Each motor has four carbon brushes in moulded plastic holders, and each brush needs a track that stays true while it wears. That track is your part; we need 12,000 a year.

The brush is 3.95 x 5.95 mm in section, with 0.3 mm chamfers along its four long edges, and slides toward the commutator under a spring of about 1 N. Measure from the ledge at the bottom of the holder's pocket. The pocket is 5.0 x 7.0 mm there and opens slightly upward, with corner radii of 0.85 mm. The window in the ledge is 4.3 x 6.3 mm. The brush's terminal lies 19.5 mm above the ledge, and the part may reach up to it. Motor brushes carry 4 A, and 20 A for moments, so they get hot. The part stays in place when a brush is changed.

A hot brush rubbing on moulded plastic would wear its track out of shape, so the track is metal. Brass slides well against carbon and folds easily. At 12,000 a year a stamped blank of 0.4 mm strip, folded into a rectangular tube, costs far less than drawn and cut section.

Inside it measures 4.1 x 6.1 mm, which gives the brush 0.15 mm of play each way: enough to slide when warm, too little to tilt much. Outside it is 4.9 x 6.9 mm and drops into the pocket with room for epoxy. Its end covers the edge of the window, so the ledge stops it.

The length is 19.5 mm, up to the terminal, so brush and spring are guided all the way. The fold closes to a seam of 0.2 mm in the middle of a wide side, where no corner of the brush runs. The edges are tumbled so that they don't scrape the carbon.

CAD program (CadQuery, mm):

```python
"""Brush guide."""

import cadquery as cq

HEAD_H = 7.6
TAB_SLOT_DEPTH = 5
SHANK_L = 18.1
HOLDER_LIP = 1.2
BRUSH_T, BRUSH_W, BRUSH_PLAY, GUIDE_T, GUIDE_BEND_R, GUIDE_SEAM = 4, 6, 0.1, 0.4, 0.35, 0.2
GUIDE_TOP, GUIDE_BOTTOM = HEAD_H - TAB_SLOT_DEPTH, HOLDER_LIP - SHANK_L
GUIDE_X, GUIDE_Y = (s + BRUSH_PLAY + 2 * GUIDE_T for s in (BRUSH_T, BRUSH_W))

guide = (
    cq.Workplane("XY")
    .rect(GUIDE_X, GUIDE_Y)
    .extrude(GUIDE_TOP - GUIDE_BOTTOM)
    .edges("|Z")
    .fillet(GUIDE_BEND_R + GUIDE_T)
)
bore = (
    cq.Workplane("XY")
    .rect(GUIDE_X - 2 * GUIDE_T, GUIDE_Y - 2 * GUIDE_T)
    .extrude(GUIDE_TOP - GUIDE_BOTTOM)
    .edges("|Z")
    .fillet(GUIDE_BEND_R)
)
seam = cq.Workplane("XY").box(
    GUIDE_X, GUIDE_SEAM, GUIDE_TOP - GUIDE_BOTTOM, centered=(False, True, False)
)

result = guide.cut(bore).cut(seam)
```
